- A steel rod slides in a square tube to set the thigh length of a worn leg frame. This part guides the rod's inner end and stops the rod from being pulled out.
- Datum: the rod's inner end face.
- Rod: 11 mm square, corner radius 2.5, with an M4 thread 9 mm deep in that face.
- Tube: 14 mm square inside, aluminium.
- A fixed liner fills the tube's mouth. With the rod at its last setting, the liner's inner end is 63 mm from the datum, towards the mouth. Travel should end about 1 mm further out.
- Beyond the datum, at least 70 mm of tube is free.
- Load: the rod pries sideways with about 0.55 kN at each step, and 0.9 kN when standing under the greatest load.
- Wet and gritty; no grease.
- Quantity: 400 a year.

The rod must not rattle or scrape in an aluminium tube that nobody greases, so a nylon sleeve goes between them. Its wall is only 1.35 mm over a deep square bore. Printing PA12 makes that without a mould or a long core.

Outside it is 13.8 mm square, which leaves 0.1 mm to the tube on each side. The bore is 11.1 and follows the rod's rounded corners.

The sleeve runs 62 mm along the rod. That length does two jobs. It spreads the prying force along the tube wall, and its open end meets the liner 1 mm past the last setting, so the rod cannot come out.

A 3 mm cap closes the far end. One countersunk M4 screw through it holds the shoe to the rod, with the head inside the cap. The cap's outer edges are chamfered by 0.6 to lead into the tube.

CAD program (OpenSCAD, mm):

```openscad
// Thigh shoe.

$fn = 96;

CLEAR = 4.5;  // M4
SINK = 2.24;  // head of an ISO 10642 screw, in diameters
ROD = 11;
ROD_R = 2.5;
OVERRUN = 1;
ROD_TAIL = 89;
SPIGOT = 13.8;
SPIGOT_R = 1;
SPIGOT_CHAMFER = 0.6;
LINER_L = 41;
SHOE_PLAY = 0.1;
SHOE_CAP = 3;
LOCK_PIN_Z = -15;
eps = 0.5;

length = ROD_TAIL - LOCK_PIN_Z - LINER_L - OVERRUN;  // it meets the liner just past the last hole

// A countersunk hole going up from z = 0.
module drilled(d, depth, sink) {
    r = d / 2;
    rotate_extrude()
        polygon([
            [0, -eps], [sink / 2, -eps], [sink / 2, 0],
            [r, sink / 2 - r], [r, depth], [0, depth]
        ]);
}

module rod_section(play = 0) {
    offset(r = ROD_R)
        square(ROD + play - 2 * ROD_R, center = true);
}

// The square spigot, chamfered around its lower end.
module spigot(height) {
    at = SPIGOT / 2 - SPIGOT_R;
    hull()
        for (x = [-at, at], y = [-at, at])
            translate([x, y, 0]) {
                cylinder(h = SPIGOT_CHAMFER, r1 = SPIGOT_R - SPIGOT_CHAMFER, r2 = SPIGOT_R);
                translate([0, 0, SPIGOT_CHAMFER])
                    cylinder(h = height - SPIGOT_CHAMFER, r = SPIGOT_R);
            }
}

module shoe() {
    difference() {
        translate([0, 0, -SHOE_CAP])
            spigot(SHOE_CAP + length);
        linear_extrude(height = length + eps)
            rod_section(SHOE_PLAY);
        translate([0, 0, -SHOE_CAP])
            drilled(CLEAR, SHOE_CAP + 1, 4 * SINK);
    }
}

shoe();
```
